One small part does two jobs in a meter: it holds the front bearing screw, and it is the journal on which the zero-setting lever turns.

Heights are from the back of the brass bridge that carries it. The bridge is 0.76 mm thick with a 2.85 mm hole. On it lies a bowed spring washer, bore 3.4, which must be held at a height of 0.5 mm. Next comes the lever, 0.3 mm thick with a 3.3 mm hole; it turns 9 degrees each way and must stay put by friction. The bearing screw is M2 × 0.4 and 4.5 long, and its slotted end stands at 2.8 mm; it is turned to set the rotor's end play.

A pointer crank passes 2.9 mm from the axis. A hairspring lies 2.5 mm behind the bridge. The part must never come loose, and must not be magnetic. 50,000 a year.

I turn it from brass C260, which is non-magnetic and ductile enough to be rolled over.

Its steps follow the stack. A 2.8 mm shank fills the bridge's thickness. A 3.2 mm journal, 0.8 mm long, takes washer and lever: 0.5 + 0.3 mm, so its length alone sets the squeeze, and no adjustment is needed. A head 4 mm across and 1 mm high overlaps the lever's hole by 0.35 mm all round and stays 0.9 mm inside the crank's path.

Behind the bridge the tail is rolled outward to 3.5 mm, which locks the bush without a nut. The tail and the first 0.3 mm of the shank are bored to 2.1 mm, clear of the M2 thread, so that rolling does not pinch it. The front face is dished by 0.4 mm, which leaves nearly 1.9 mm of thread for the bearing screw.

The model, in FreeCAD:

```python
"""Bush."""

import FreeCAD as App
import Part
from FreeCAD import Vector

BUSH_D = 4
BUSH_HEAD = 1
DISH_D = 3.4
BEARING_D = 2
LEVER_T = 0.3
PLATE = 0.76
JOURNAL_D = 3.2
SHANK_D = 2.8
STAKE = 0.35
RELIEF_D = 2.1
RELIEF_H = 0.3
WASHER_H = 0.5
BUSH_H = PLATE + WASHER_H + LEVER_T + BUSH_HEAD


def turned(*half_section):
    """A solid of revolution about z, from (radius, z) corners."""
    points = [Vector(r, 0, z) for r, z in half_section]
    face = Part.Face(Part.makePolygon(points + points[:1]))
    return face.revolve(Vector(0, 0, 0), Vector(0, 0, 1), 360)


def make_ring(bore, outside, height):
    """A plain ring from z = 0 to the given height; a negative height runs it backward, as for the tail."""
    return turned((bore / 2, 0), (outside / 2, 0), (outside / 2, height), (bore / 2, height))


bore, relief, shank, journal, head = BEARING_D / 2, RELIEF_D / 2, SHANK_D / 2, JOURNAL_D / 2, BUSH_D / 2  # the bore is M2
under = BUSH_H - BUSH_HEAD
bush = turned((bore, RELIEF_H), (relief, RELIEF_H), (relief, 0), (shank, 0), (shank, PLATE), (journal, PLATE), (journal, under),
              (head, under), (head, BUSH_H), (DISH_D / 2, BUSH_H), (bore, BUSH_H - 0.4))
bush = bush.fuse(make_ring(RELIEF_D, SHANK_D + 2 * STAKE, relief - shank))  # the tail, bored clear of the thread, is rolled outward behind the bridge

result = bush.removeSplitter()
Part.show(result)
```
